Design the arm on which one wheel of a four-wheeled vehicle swings with its gearmotor. Measured level from the pivot, the axle lies at 150 mm and an upright M12 spring rod at 280 mm. The pivot is a 16 mm pin in two composite dry bushes, 18 mm outside, with 1 mm flanges, in a fork 42.4 mm wide, whose floor lies 26.5 mm below the pivot. The vehicle's floor plate, 36.5 mm below the pivot, is open under the arm from 38 to 235 mm. The reducer has a 94 mm body, a 56 mm pilot and four M8 threads on a 78 mm circle; it comes from inboard, and its face lies 2 mm outboard of the arm's middle. The wheel is 100 mm wide, and its middle is 75 mm outboard. A 35 mm spring presses down 10 mm above the pivot's level, and a stop nut stands 10 mm below it. The wheel carries 960 N, with shocks of 2,900 N and 114 N m of drive torque. It is a mecanum wheel of 203 mm, whose 45 degree rollers push it sideways as hard as it drives: 114 N m / 101.5 mm = 1,120 N each. The arm swings up 2.9 degrees. We need 120 a year.

The wheel's offset loads the pivot even at rest: 960 N x 75 mm = 72 N m tries to twist the arm on its pin. A 40 mm thickness puts the bushes' middles 24 mm apart, so each takes 3 kN, or about 12 MPa. In a shock with full drive torque the twist grows to 2,900 N x 75 mm + 1,120 N x 101.5 mm = 331 N m, and the wheel's two pushes at the ground add 1,120 N x (150 + 75) mm = 252 N m about the upright. Together these make 416 N m, which puts about 17 kN on each bush, or 68 MPa. A composite dry bush bears about 140 MPa in slow movement. With the two flanges the 40 mm thickness also fills the fork to within 0.4 mm.

The arm is milled from 6061-T6 plate. Bush bore and reducer seat are machined in one set-up, which keeps axle and pivot parallel. A bush is pressed in from each side, so both mouths of the bore have a 0.5 mm lead-in. With one at the inboard mouth alone, the second bush would start on a sharp edge. A 96 mm recess clears the reducer's body by 1 mm all round, inside a ring 10 mm thick.

The tail is 20 mm high, to suit spring and stop nut. In a shock with full drive torque the spring end takes (2,900 x 150 + 114,000) / 280 = 1,960 N. At 58 mm from the rod that gives about 43 MPa, well under the alloy's yield. The rod's hole is 15 mm, so that the M12 rod stays free as the arm tilts.

CAD program (FreeCAD, mm):

```python
"""Swing arm, drawn lying on its side: the origin is the middle of the pivot, X runs toward the spring rod, Y is upright and Z points outboard."""

import math
import FreeCAD as App
import Part
from FreeCAD import Vector

CLEAR = {2.5: 2.9, 3: 3.4, 4: 4.5, 5: 5.5, 6: 6.6, 8: 9, 10: 11, 12: 13.5, 16: 17.5}
LEAD_IN = 0.5
EDGE_BREAK = 0.3  # on the cut edges that a hand meets, of pieces too large or heavy to tumble
CENTRE = ((0, 0),)


def sin(degrees):
    return math.sin(math.radians(degrees))


def cos(degrees):
    return math.cos(math.radians(degrees))


def ring(pcd, count, start=0):
    return [(pcd / 2 * cos(start + 360 * k / count), pcd / 2 * sin(start + 360 * k / count)) for k in range(count)]


def cones(part, d0, d1, z0, z1, at=CENTRE):
    along = Vector(0, 0, math.copysign(1, z1 - z0))
    for x, y in at:
        part = part.cut(Part.makeCone(d0 / 2, d1 / 2, abs(z1 - z0), Vector(x, y, z0), along))
    return part


def holes(part, d, z0, z1, at=CENTRE):
    for x, y in at:
        part = part.cut(Part.makeCylinder(d / 2, abs(z1 - z0), Vector(x, y, min(z0, z1))))
    return part


def seat(part, d, z0, z1, at=CENTRE):
    """A fitting bore from its mouth at z0, with a lead-in."""
    part = holes(part, d, z0, z1, at)
    return cones(part, d + 2 * LEAD_IN, d, z0, z0 + math.copysign(LEAD_IN, z1 - z0), at)


def break_edges(plate):
    """Both faces of a flat piece, round its outline and the openings cut so far."""
    low, high = plate.BoundBox.ZMin, plate.BoundBox.ZMax
    edges = [e for e in plate.Edges if min(abs(e.CenterOfMass.z - low), abs(e.CenterOfMass.z - high)) < 0.01]
    return plate.makeChamfer(EDGE_BREAK, edges)


SWING_L, SPRING_L = 150, 280  # from the pivot to the axle and to the spring
SWING_T = 40
SWING_EYE_R = 22
SWING_BOSS_R = 58
SWING_TAIL = 20
SWING_NECK = 45
PLANET_D = 94
PLANET_PILOT = 56
PLANET_SEAT = 2
PLANET_SCREWS = ring(78, 4, 45)
BUSH_OD = 18
ROD_HOLE = 15


def swing_blank():
    half = SWING_T / 2
    tail, end = SWING_TAIL / 2, SPRING_L + 22
    a, b = (0, SWING_EYE_R), (SWING_NECK, SWING_EYE_R)
    rise = math.asin(SWING_BOSS_R / math.dist(b, (SWING_L, 0))) - math.atan2(SWING_EYE_R, SWING_L - SWING_NECK)
    c = (SWING_L - SWING_BOSS_R * math.sin(rise), SWING_BOSS_R * math.cos(rise))
    d = (SWING_L + SWING_BOSS_R * sin(45), SWING_BOSS_R * cos(45))
    e = (d[0] + d[1] - tail, tail)
    f = (end, tail)
    upper = [Vector(x, y, -half) for x, y in (a, b, c, d, e, f)]
    lower = [Vector(p.x, -p.y, p.z) for p in upper]
    a1, b1, c1, d1, e1, f1 = upper
    a2, b2, c2, d2, e2, f2 = lower
    outline = Part.Wire([
        Part.Arc(a2, Vector(-SWING_EYE_R, 0, -half), a1).toShape(),
        Part.LineSegment(a1, b1).toShape(),
        Part.LineSegment(b1, c1).toShape(),
        Part.Arc(c1, Vector(SWING_L, SWING_BOSS_R, -half), d1).toShape(),
        Part.LineSegment(d1, e1).toShape(),
        Part.LineSegment(e1, f1).toShape(),
        Part.LineSegment(f1, f2).toShape(),
        Part.LineSegment(f2, e2).toShape(),
        Part.LineSegment(e2, d2).toShape(),
        Part.Arc(d2, Vector(SWING_L, -SWING_BOSS_R, -half), c2).toShape(),
        Part.LineSegment(c2, b2).toShape(),
        Part.LineSegment(b2, a2).toShape(),
    ])
    blank = Part.Face(outline).extrude(Vector(0, 0, SWING_T))
    corners = [
        edge for edge in blank.Edges
        if abs(edge.CenterOfMass.z) < 0.01
        and min(abs(edge.CenterOfMass.x - b[0]), abs(edge.CenterOfMass.x - e[0])) < 0.01
    ]
    return blank.makeFillet(20, corners)


def make_swing_arm():
    half, axle = SWING_T / 2, [(SWING_L, 0)]
    screws = [(SWING_L + x, y) for x, y in PLANET_SCREWS]
    arm = break_edges(swing_blank())
    arm = seat(arm, BUSH_OD, -half, half)
    arm = cones(arm, BUSH_OD + 2 * LEAD_IN, BUSH_OD, half, half - LEAD_IN)  # the second bush is pressed in from outboard
    arm = holes(arm, PLANET_D + 2, -half, PLANET_SEAT, axle)
    arm = seat(arm, PLANET_PILOT, PLANET_SEAT, half, axle)
    arm = holes(arm, CLEAR[8], PLANET_SEAT, half, screws)
    arm = holes(arm, 14, half - 8.5, half, screws)
    return arm.cut(Part.makeCylinder(ROD_HOLE / 2, 2 * SWING_TAIL, Vector(SPRING_L, -SWING_TAIL, 0), Vector(0, 1, 0)))


result = make_swing_arm()
Part.show(result)
```
